- Passes the push of a peg under a toy's tile down to a rubber key on a circuit board.
- Heights from the board's upper face:
  - key top, 4.2 mm across, at 4.0 mm;
  - fixed floor with a 3.3 mm hole, from 5.3 to 9.1 mm;
  - tile peg, 1.8 mm across, comes down to 9.6 mm.
- The key must be pressed 0.9 mm by a tile, and return fully without one.
- It must not fall out or be pulled out from above when the tile is away.
- Crumbs and saliva may reach it; no grease.
- Six per toy, 1,200,000 a year.

Length follows from the stack. Pressed 0.9 mm, the key's top is at 3.1 mm and the peg at 9.6 mm, so the plunger is 6.5 mm long. At rest it then stands 1.4 mm above the floor.

The stem is 3 mm, tapering to 2.9 mm toward the tip. That leaves at least 0.3 mm in the hole, so crumbs are less likely to jam it, while 3.8 mm of guide keeps it upright. Acetal slides dry on the floor's plastic.

A flange 6 mm across and 1.1 mm thick cannot pass the hole, so a child cannot pull it out. It also covers the key's whole top. At rest it lies 0.2 mm under the floor and does not preload the key. The tip is chamfered. At this number it is moulded in many cavities, with the gate in the flange, away from the sliding stem.

The model, in CadQuery:

```python
"""Plunger, tip up. Z = 0 is the flange's underside, which at rest lies on the key, 4.0 mm above the board's upper face.
SOCKET_FLOOR and TILE_BOARD_W are heights from the toy's own zero; the board's upper face is at TILE_BOARD_W."""

import cadquery as cq

SOCKET_FLOOR = 62
SOCKET_WALL = 1.6
PLUNGER_D = 3.0
TILE_BOARD_W = 54.5
DOME_H = 4.0
KEY_TRAVEL = 0.9

tip = SOCKET_FLOOR + SOCKET_WALL + 0.5 + KEY_TRAVEL - TILE_BOARD_W - DOME_H

result = (
    cq.Workplane("XZ")
    .polyline([
        (0, 0),
        (3, 0),
        (3, 1.1),
        (PLUNGER_D / 2, 1.1),
        (PLUNGER_D / 2 - 0.05, tip - 0.3),
        (PLUNGER_D / 2 - 0.35, tip),
        (0, tip),
    ])
    .close()
    .revolve(360, (0, 0, 0), (0, 1, 0))
)
```
